Between two bronze bushes of Ø2.00 bore and 2.3 mm length, their bores chamfered 0.15 mm at the thrust ends, turns a small pinion that drives a 49-tooth wheel, module 0.3, shift −0.5, at 8.7 mm centres. With the rear bush's thrust end as zero, the front bush's end is at 6.80 mm, the driven wheel at 3.35 to 6.75 mm, and the pinion's own input wheel sits on it from 0.05 to 2.85 mm, with a nine-toothed opening of 3.08 mm over the spaces and 2.55 mm over the lands. At stall it carries 0.34 N·m, for 1 s in a hot servo and about 3 s in a cold one, otherwise a quarter of that, at up to 1,018 rpm in grease; play in the bushes should be about 0.015 mm, and the yearly need is 3,000.

At stall the nine teeth push with 0.34 / 0.00135 = 252 N, or 268 N along the line of pressure, and about 182 N of it goes to the front bush. In the middle of the mesh that bends the pinion with 182 × 2.9 = 528 N·mm. A loose pinion on a 1.5 mm pin would put 1,600 MPa into the pin. Cut solid with its shaft, the 2.25 mm root circle sees 472 MPa, which case-hardened 16MnCr5 bears.

The journals are ground to 1.985 × 2.25 mm. They are smaller than the root circle, so the grinding wheel clears the teeth. R0.1 fillets ease the corners, and the 6.7 mm between them leaves 0.1 mm of end play.

The teeth are hobbed over the whole 6.7 mm with a shift of +0.5, against undercut. Over the first 2.8 mm they are ground down to 3.1 mm, 0.02 mm tight in the input wheel's opening; the step is that wheel's seat.

The part in OpenSCAD (millimetres):

```openscad
// Second pinion. Cut on its shaft; z = 0 is the end of its stub.

$fn = 96;
eps = 0.01;

MODULE = 0.3;
TEETH = 9;
SHIFT = 0.5;
TOPPING = 0.05;  // the tips are cut back by this share of the module, to keep their land; negative, they stand higher for more overlap
PRESSURE_ANGLE = 20;

pitch_d = MODULE * TEETH;
tip_d = MODULE * (TEETH + 2 + 2 * SHIFT - 2 * TOPPING);
root_d = MODULE * (TEETH - 2.5 + 2 * SHIFT);

SECOND_Z = 25.4;
THIRD_Z = 32.7;
THIRD_FACE = 3.4;
STACK_Z = THIRD_Z + THIRD_FACE;
END_PLAY = 0.05;
FAR_BORE = 2;
JOURNAL_PLAY = 0.015;
JOURNAL_R = 0.2;
PIN_LEAD_IN = 0.15;
FAR_JOURNAL_D = FAR_BORE - JOURNAL_PLAY;
BUSH_L = 2.3;
JOURNAL_L = BUSH_L - END_PLAY;
SECOND_STUB_D = 3.1;
STUB_LEAD_IN = 0.15;
HUB_H = 6.8;
CUP_DEPTH = 4;
SECOND_PINION_Z = SECOND_Z + CUP_DEPTH;
SECOND_PINION_L = STACK_Z - SECOND_PINION_Z;
SECOND_STUB_L = HUB_H - CUP_DEPTH;

function polar(radius, angle) = radius * [cos(angle), sin(angle)];

function involute(angle) = tan(angle) * 180 / PI - angle;

// Half the angle that an involute tooth fills at this radius.
function half_tooth(radius) =
    let (
        roll = acos(min(1, pitch_d / 2 * cos(PRESSURE_ANGLE) / radius)),
        at_pitch = (90 + 2 * SHIFT * tan(PRESSURE_ANGLE) * 180 / PI) / TEETH
    )
    at_pitch + involute(PRESSURE_ANGLE) - involute(roll);

// Signed angle from u to v.
function turn(u, v) = atan2(u.x * v.y - u.y * v.x, u * v);

// Points of the arc from a through b to c, in n steps.
function arc(a, b, c, n) =
    let (
        u = b - a,
        v = c - a,
        d = 2 * (u.x * v.y - u.y * v.x),
        centre = a + [v.y * (u * u) - u.y * (v * v), u.x * (v * v) - v.x * (u * u)] / d,
        r = norm(a - centre),
        from = atan2(a.y - centre.y, a.x - centre.x),
        sweep = turn(a - centre, b - centre) + turn(b - centre, c - centre)
    )
    [for (i = [0:n]) centre + polar(r, from + sweep * i / n)];

// The gaps between the teeth; a tooth stands on +X.
module tooth_gaps() {
    root = root_d / 2;
    tip = tip_d / 2 + 0.02;
    start = pitch_d / 2 * cos(PRESSURE_ANGLE);
    ends = [for (r = [start, (2 * start + tip) / 3, tip]) polar(r, 180 / TEETH - half_tooth(r))];
    flank = arc(ends[0], ends[1], ends[2], 16);
    round_root = arc([ends[0].x, -ends[0].y], [root, 0], ends[0], 24);
    for (i = [0:TEETH - 1])
        rotate((i + 0.5) * 360 / TEETH)
            polygon(concat(
                flank,
                [[tip + MODULE, 0]],
                [for (k = [len(flank) - 1:-1:0]) [flank[k].x, -flank[k].y]],
                [for (k = [1:len(round_root) - 2]) round_root[k]]  // round root
            ));
}

// The turned shaft, with its lead-ins and the fillets of its journals.
module blank() {
    journal = FAR_JOURNAL_D / 2;
    stub = SECOND_STUB_D / 2;
    fillet = JOURNAL_R / 2;
    top = SECOND_PINION_L + JOURNAL_L;
    rotate_extrude()
        polygon(concat(
            [
                [0, -JOURNAL_L],
                [journal - PIN_LEAD_IN, -JOURNAL_L],
                [journal, -JOURNAL_L + PIN_LEAD_IN]
            ],
            [for (a = [180:-7.5:90]) [journal + fillet, -fillet] + polar(fillet, a)],
            [
                [stub - STUB_LEAD_IN, 0],
                [stub, STUB_LEAD_IN],
                [stub, SECOND_STUB_L],
                [tip_d / 2, SECOND_STUB_L],
                [tip_d / 2, SECOND_PINION_L]
            ],
            [for (a = [270:-7.5:180]) [journal + fillet, SECOND_PINION_L + fillet] + polar(fillet, a)],
            [
                [journal, top - PIN_LEAD_IN],
                [journal - PIN_LEAD_IN, top],
                [0, top]
            ]
        ));
}

difference() {
    blank();
    translate([0, 0, -eps])
        linear_extrude(SECOND_PINION_L + 2 * eps)
            tooth_gaps();
}
```
